To correct a barometer's reading, its whole pressure capsule is shifted along its axis by a screw, at least 0.2 mm each way, and must hold without play. Design the carrier; 3,000 a year. Origin: the capsule's axis and the front face of the brass base plate. The capsule has a 14.5 mm boss at the rear, and its 15 mm shoulder rests 2.0 mm above the plate. The plate has 2.1 mm holes at (±3, -39) for fixing. The M2 screw comes through the plate at (0, 28.5), its head behind. A screwdriver's push must not change the reading. Upright ears stand 16 mm apart at y = 25 to 32, and the capsule's 50 mm body begins 3.1 mm up.

A hinge would have play, so the carrier is one springy strip: riveted at its heel, bending in a narrow neck, and drawn in at its tip by the screw. Spring-hard phosphor bronze suits this, and it solders to the capsule.

The strip is 1.2 mm thick, which gives the screw three pitches of thread. A joggle lifts it 0.8 mm off the plate. That lets it move 0.74 mm each way at the screw, and the capsule about 0.35 mm.

The neck, 4 mm wide and 10 mm long, is bent 1.5 degrees further up than it lies. The yoke therefore always pulls the screw's head onto the plate, and a screwdriver only seats it harder. Drawn fully in, the neck is bent by 2.3 degrees: 110,000 × 1.2 × 0.040 / (2 × 10) = about 265 MPa, and some 9 % more at the end toward the rivets, well within spring bronze.

Round the boss the strip widens to a ring 32 mm across, so that bending stays in the neck. It is laser-cut, then bent and tapped.

The model, in CadQuery:

```python
"""Yoke. It carries the capsule and springs in its neck, which is bent 1.5 degrees further up than it lies."""

import math
import cadquery as cq

CUT_PLAY = 0.15  # of a laser-cut or punched hole round its tenon
ZERO_Y = 28.5
PLATE_W = 12
TAP_D = 2
YOKE_T = 1.2
YOKE_RISE = 0.8
YOKE_BEND = 2.4
YOKE_ANGLE = 15
YOKE_HEEL = -43
YOKE_ROOT = -32
YOKE_TIP = 32.5
YOKE_R = 16
NECK_Y, NECK_L, NECK_W = -30, 10, 4
RIVETS = [(-3, -39), (3, -39)]
RIVET_HOLE = 2.1
WELL_D = 14.5
SIDES = (-1, 1)


def yoke_outline(height):
    """The outline of the yoke with its neck, as a block of the given height."""
    notches = (
        cq.Workplane("XY")
        .pushPoints([(side * (PLATE_W + NECK_W) / 2, NECK_Y) for side in SIDES])
        .rect(PLATE_W, NECK_L)
        .extrude(height)
        .edges("|Z")
        .fillet(YOKE_T)
    )
    disc = cq.Workplane("XY").circle(YOKE_R).extrude(height)
    return (
        cq.Workplane("XY", origin=(0, YOKE_HEEL, 0))
        .box(PLATE_W, YOKE_TIP - YOKE_HEEL, height, centered=(True, False, False))
        .cut(notches)
        .union(disc)
    )


ramp = YOKE_RISE / math.tan(math.radians(YOKE_ANGLE))
line = [(YOKE_TIP, YOKE_RISE), (YOKE_ROOT + ramp, YOKE_RISE), (YOKE_ROOT, 0), (YOKE_HEEL, 0)]
shift = YOKE_T * math.tan(math.radians(YOKE_ANGLE / 2))
top = [
    (YOKE_TIP, YOKE_RISE + YOKE_T),
    (YOKE_ROOT + ramp - shift, YOKE_RISE + YOKE_T),
    (YOKE_ROOT - shift, YOKE_T),
    (YOKE_HEEL, YOKE_T),
]

# the formed sheet, with concentric bends
sheet = cq.Workplane("YZ").polyline(line + top[::-1]).close().extrude(YOKE_R + 1, both=True)
for (y, z), radius in [
    (line[1], YOKE_BEND),
    (top[1], YOKE_BEND + YOKE_T),
    (line[2], YOKE_BEND + YOKE_T),
    (top[2], YOKE_BEND),
]:
    sheet = sheet.edges(cq.selectors.NearestToPointSelector((0, y, z))).fillet(radius)

yoke = (
    sheet.intersect(yoke_outline(YOKE_RISE + YOKE_T))
    .copyWorkplane(cq.Workplane("XY", origin=(0, 0, YOKE_RISE + YOKE_T)))
    .pushPoints([(0, 0)])
    .hole(WELL_D + CUT_PLAY)
    .pushPoints(RIVETS)
    .hole(RIVET_HOLE)
    .pushPoints([(0, ZERO_Y)])
    .hole(TAP_D)
)

result = yoke
```
